To find a robot axis's zero, a gauge on the fixed housing feels for a notch in the turning part ahead of it. This bracket holds the gauge out over that part. Measured from the gauge's axis back along the arm, the housing's flat seat has 4 mm dowel holes at 93 and 135 mm and M5 threads at 108 and 120 mm. The turning surface lies 23 mm below the plane of the seat. The gauge screws in with an M8 thread and reaches 32 mm from its collar to its tip while the pin is drawn in; the tip must then just clear the surface. The only loads are a light spring and a fitter's hand, but the gauge must return to the same place after removal. 1,000 a year.

Position matters more than strength, so a flat aluminium plate does the job. It is laser-cut from 10 mm 6061-T6. That thickness puts the gauge's collar 33 mm above the turning surface, and the 32 mm gauge clears it by 1.

Two dowels in two round holes would leave no room for errors in their spacing. The one nearer the gauge gets a reamed 4 mm hole and sets the place. The farther one gets a slot, 4 wide and 6 long, that points at the gauge. It allows ±1 mm of spacing error and still fixes the angle. Holes and slot are finished on the mill, as a laser edge is too rough for a dowel.

Two 5.5 mm screw holes sit between the dowels. The outline tapers from 24 wide at the foot to 16 round the M8 thread.

The model, in FreeCAD:

```python
"""Long gauge bracket."""

import math
import FreeCAD as App
import Part
from FreeCAD import Vector

CLEAR = {3: 3.4, 4: 4.5, 5: 5.5, 6: 6.6, 8: 9, 10: 11, 12: 13.5, 16: 17.5, 20: 22, 24: 25}  # ISO 273
GAUGE_BRACKET_T, GAUGE_DOWEL, GAUGE_SLOT_L, GAUGE_FEET = 10, (4, 16), 6, {"A4": (-114, 42, 24), "A6": (-58, 30, 16)}  # the foot's middle, its dowels' distance, its width
GAUGE_THREAD = 8


def egg(circles):
    """Two circles (x, y, radius) and the tangents between them."""
    (a, ra), (b, rb) = [(Vector(x, y, 0), r) for x, y, r in circles]
    way = (b - a).normalize()
    angle = math.degrees(math.acos((ra - rb) / (b - a).Length))
    left, right = [App.Rotation(Vector(0, 0, 1), s * angle).multVec(way) for s in (1, -1)]
    edges = [
        Part.Arc(a + left * ra, a - way * ra, a + right * ra).toShape(),
        Part.LineSegment(a + right * ra, b + right * rb).toShape(),
        Part.Arc(b + right * rb, b + way * rb, b + left * rb).toShape(),
        Part.LineSegment(b + left * rb, a + left * ra).toShape(),
    ]
    return Part.Face(Part.Wire(edges))


def prism(face, start, end):
    return face.translated(Vector(0, 0, start)).extrude(Vector(0, 0, end - start))


def drill(d, x):
    return Part.makeCylinder(d / 2, GAUGE_BRACKET_T + 1, Vector(x, 0, -0.5))


axis = "A4"

middle, span, width = GAUGE_FEET[axis]
slot_x, pin_x = middle - span / 2, middle + span / 2

bracket = prism(egg([(slot_x, 0, width / 2), (0, 0, 8)]), 0, GAUGE_BRACKET_T)

holes = [
    drill(GAUGE_THREAD, 0),
    drill(CLEAR[5], middle - 6),
    drill(CLEAR[5], middle + 6),
    drill(GAUGE_DOWEL[0], pin_x),
]

# H7 across
slot_r = GAUGE_DOWEL[0] / 2
reach = GAUGE_SLOT_L / 2 - slot_r
slot = prism(egg([(slot_x - reach, 0, slot_r), (slot_x + reach, 0, slot_r)]), -0.5, GAUGE_BRACKET_T + 0.5)

result = bracket.cut(holes + [slot])
Part.show(result)
```
